- Carries a turntable's disc on the inner ring of its bearing.
- Datum: the ring's top face. The ring has an 80 mm bore and is 122 mm outside.
- Eight M5 screws come up through the ring on a 97 mm circle, every 45 degrees from 0, and stand 9 mm above it.
- The disc's underside is 22 mm up. It has a 50 mm centre hole and four M6 screws on a 72 mm circle, at 0, 90, 180 and 270 degrees, which reach 10 mm below it.
- A fixed cover with a 120 mm hole surrounds the hub, 15 to 17 mm up.
- A 6 mm cable rises through the centre and turns with the hub.
- Loads: 500 N down, 40 N·m of tilt, 35 N·m of torque.
- Yearly need: 50.

Two rings of screws from opposite sides meet in only 22 mm of height. The M5 holes run 12.6 mm deep from below and the M6 holes 14 mm from above, so they would collide if they shared a circle. On their two circles, 7 mm of metal stays between them.

The hub is turned from 6061 bar. A 4 mm spigot below fits the bearing's 80 mm bore, and another above fits the disc's 50 mm hole, so the disc runs true without adjustment.

The body is 112 mm across. That covers the M5 circle with 5 mm of metal outside the threads, and clears the fixed cover by 4 mm all round. The load stays low: 40 N·m of tilt pulls with about 210 N at most on one of the eight M5 screws, and with about 560 N on one of the four M6 screws on their smaller circle, so aluminium threads are enough. A 30 mm bore passes the cable with 12 mm to spare all round; the cable turns with the hub, so it doesn't twist there.

The model, in FreeCAD:

```python
"""Turn hub."""

from math import cos, radians, sin

import FreeCAD as App
import Part
from FreeCAD import Vector

PITCH = {3: 0.5, 4: 0.7, 5: 0.8, 6: 1, 8: 1.25, 10: 1.5, 12: 1.75, 20: 2.5}
top_plate_z = 138
disc_z = 160
h = disc_z - top_plate_z
Z = Vector(0, 0, 1)


def ring(r, angles, z=0):
    return [Vector(r * cos(radians(a)), r * sin(radians(a)), z) for a in angles]


gear_screws = ring(48.5, range(0, 360, 45))
disc_screws = ring(36, range(0, 360, 90), h)


def bore(spots, way, d, depth):
    """Cylinders that go from the spots along way."""
    return [Part.makeCylinder(d / 2, depth, spot, way) for spot in spots]


def blind_tap(spots, way, m, depth):
    """A thread with its core hole two pitches deeper."""
    return bore(spots, way, m, depth) + bore(spots, way, m - PITCH[m], depth + 2 * PITCH[m])


def section(corners):
    """Half the section of a round piece through corners (r, z) or (r, z, chamfer), to revolve about z."""
    points = []
    for before, corner, after in zip(corners[-1:] + corners, corners, corners[1:] + corners[:1]):
        spot = Vector(corner[0], 0, corner[1])
        if len(corner) == 3:
            for p in (before, after):
                along = Vector(p[0], 0, p[1]) - spot
                points.append(spot + along * (corner[2] / along.Length))
        else:
            points.append(spot)
    return Part.Face(Part.makePolygon(points + points[:1]))


profile = section([(15, -4), (39.98, -4, 0.5), (39.98, 0), (56, 0, 0.5), (56, h, 0.5), (24.98, h), (24.98, h + 4, 0.5), (15, h + 4, 0.5)])
hub = profile.revolve(Vector(0, 0, 0), Z, 360)
hub = hub.cut(blind_tap(gear_screws, Z, 5, 11))
hub = hub.cut(blind_tap(disc_screws, -Z, 6, 12))

result = hub.removeSplitter()
Part.show(result)
```
